Each rear wheel of a tracked robot is driven by a chain inside the hull. Design the axle between sprocket and wheel. 200 a year.

Positions count from the outside of the hull wall, outward positive, in mm:

- Wheel hub, aluminium: bore 20, from 20.5 to 61.5
- Lip seal for a 25 mm shaft: 2 to 9
- Two 6204 bearings (bore 20): −2 to −16 and −33 to −47, with a spacer sleeve between
- Sprocket hub: bore 20, from −51 to −73, with 4 mm of shims towards the bearing
- Both hubs have grooves for 6 × 6 mm keys, and must be held endwise.

Loads:

- Torque: 26 Nm rated, 70 Nm peak
- Wheel: 1.4 kN radial at 41
- Chain: 2.4 kN radial at −64

Mud and water reach the outer end. The wheel comes off for service.

One 25 mm collar, from −2 to 20.5, does three jobs: the seal runs on it, the inner bearing parts stack against it from one side, and the wheel hub from the other. Both ends stop 0.3 mm short of their hubs. An M8 bolt and washer in each end then clamp the whole stack and not the axle itself.

The bearing side is ground to 20.012 mm for a firm fit in the inner rings, the wheel side to 19.964 mm, which 0.008 mm of zinc brings to 19.98 mm, so that the hub slides off.

The worst section is at the outer bearing. There 1.4 kN × 50 mm gives 90 MPa in bending and 70 Nm gives 45 MPa in shear, together about 120 MPa. 42CrMo4 takes this easily, shocks included.

The keyways are 3.5 mm deep. The wheel's key is 32 mm long, because its hub is aluminium: 7 kN on about 65 mm² is 108 MPa. The steel sprocket needs only 20 mm. The axle is turned, then milled for the keys. Where the seal runs, from 1 to 10 mm, the collar is induction hardened to 55 HRC against the mud and ground without feed, so that no spiral pumps water past the lip. Only the part outward of 10 mm is zinc plated against the wet. The rest is masked: zinc would wear off under the lip, and would bring the bearing side to 20.028 mm, too tight for the inner rings.

The part in CadQuery (millimetres):

```python
"""Drive axle."""

from math import radians, tan
import cadquery as cq

TRACK_Y = 181
HUB_L = 41
AXLE_D = 20
CHAIN_Y = 76
SPROCKET_HUB = (-9, 13)
HULL_Y = 140
TIGHT = 0.012
EASY = 0.02
PITCH = {8: 1.25}


def tapped(m, depth):
    """Blind threads, drilled two pitches deeper."""
    drill, bottom = m - PITCH[m], -depth - 2 * PITCH[m]
    return (
        cq.Workplane("XZ")
        .polyline([
            (0, 0),
            (m / 2, 0),
            (m / 2, -depth),
            (drill / 2, -depth),
            (drill / 2, bottom),
            (0, bottom - drill / 2 / tan(radians(70))),
        ])
        .close()
        .revolve(360, (0, 0), (0, 1))
    )


HUB_FROM = TRACK_Y - HULL_Y - HUB_L / 2
AXLE_END, AXLE_INNER = HUB_FROM + HUB_L - 0.3, CHAIN_Y - HULL_Y + SPROCKET_HUB[0]
AXLE_START = AXLE_INNER + 0.3
KEYS = [(HUB_FROM + HUB_L / 2, 32), (AXLE_INNER + 11.8, 20)]

axle = (
    cq.Workplane("XY", origin=(0, 0, AXLE_START))
    .circle((AXLE_D + TIGHT) / 2)
    .extrude(-2 - AXLE_START)
    .faces(">Z").workplane()
    .circle(25 / 2)
    .extrude(HUB_FROM + 2)
    .faces(">Z").workplane()
    .circle((AXLE_D - EASY) / 2)
    .extrude(AXLE_END - HUB_FROM)
    .faces("<Z or >Z").edges()
    .chamfer(0.5)
)

for z, length in KEYS:
    keyway = (
        cq.Workplane("YZ", origin=(6.5, 0, z))
        .slot2D(length, 6, 90)
        .extrude(AXLE_D - 6.5)
    )
    axle = axle.cut(keyway)

thread = tapped(8, 16)
axle = axle.cut(thread.translate((0, 0, AXLE_END)))
axle = axle.cut(thread.rotate((0, 0, 0), (1, 0, 0), 180).translate((0, 0, AXLE_START)))

result = axle
```
